Four of these parts raise a shuttle's lifting beam by 40 mm in half a turn of their shafts. At both ends of the stroke the load should put next to no torque on the shaft.

- Shaft: 25 mm seat with a key 8 wide that stands 3 mm proud. A shoulder and the next hub leave 16 mm along it.
- Shaft centre: 64 mm above the running surface. Keep at least 5 mm clear of that surface.
- Follower: a hardened roller of 32 mm diameter, resting on top. It covers about 11.5 mm of the width available.
- Load: 1.9 kN evenly shared, 3.8 kN if two diagonal supports carry all.
- Torque: 46 N m, or 92 N m in that uneven case.
- Slow, frequent movement without an oil bath.
- 1,200 a year.

A round disc set off centre by 20 mm gives the 40 mm stroke with a dead centre at each end, and it can be turned and ground as a plain cylinder.

I choose 76 mm for its diameter. On the thin side that leaves 38 - 20 - 12.5 = 5.5 mm round the bore. At its lowest the disc reaches 58 mm below the shaft's centre, 6 mm above the running surface.

Line contact with the roller at 1.9 kN gives about 730 MPa, and about 1,040 MPa at 3.8 kN. Soft steel would roll out, so it is 16MnCr5, case-hardened and ground.

The keyway lies on the thick side, in line with the throw, where it doesn't weaken the 5.5 mm wall. Its corners have 0.5 mm radii, to bear the quench. The bore is made off centre on the mill, and bore and rim have 0.5 mm chamfers.

CAD program (CadQuery, mm):

```python
"""Cam."""

import cadquery as cq

STROKE = 40
KEY = {20: (6, 6, 3.5, 2.8), 25: (8, 7, 4, 3.3), 30: (8, 7, 4, 3.3)}  # DIN 6885: width, height, depth in shaft, depth in hub
LEAD = 0.5
CAM_D = 76
CAM_W = 16
SEAT_D = 25


def round_keyway(d):
    """From the axis out, width and corner radius; round corners bear the quench."""
    return d / 2 + KEY[d][3], KEY[d][0], 0.5


reach, width, radius = round_keyway(SEAT_D)
keyway = (
    cq.Workplane("XY")
    .box(reach, width, CAM_W, centered=(False, True, False))
    .edges("|Z")
    .fillet(radius)
)

cam = (
    cq.Workplane("XY")
    .moveTo(STROKE / 2, 0)
    .circle(CAM_D / 2)
    .moveTo(0, 0)
    .circle(SEAT_D / 2)
    .extrude(CAM_W)
    .edges("%CIRCLE")
    .chamfer(LEAD)
    .cut(keyway)
)

result = cam
```
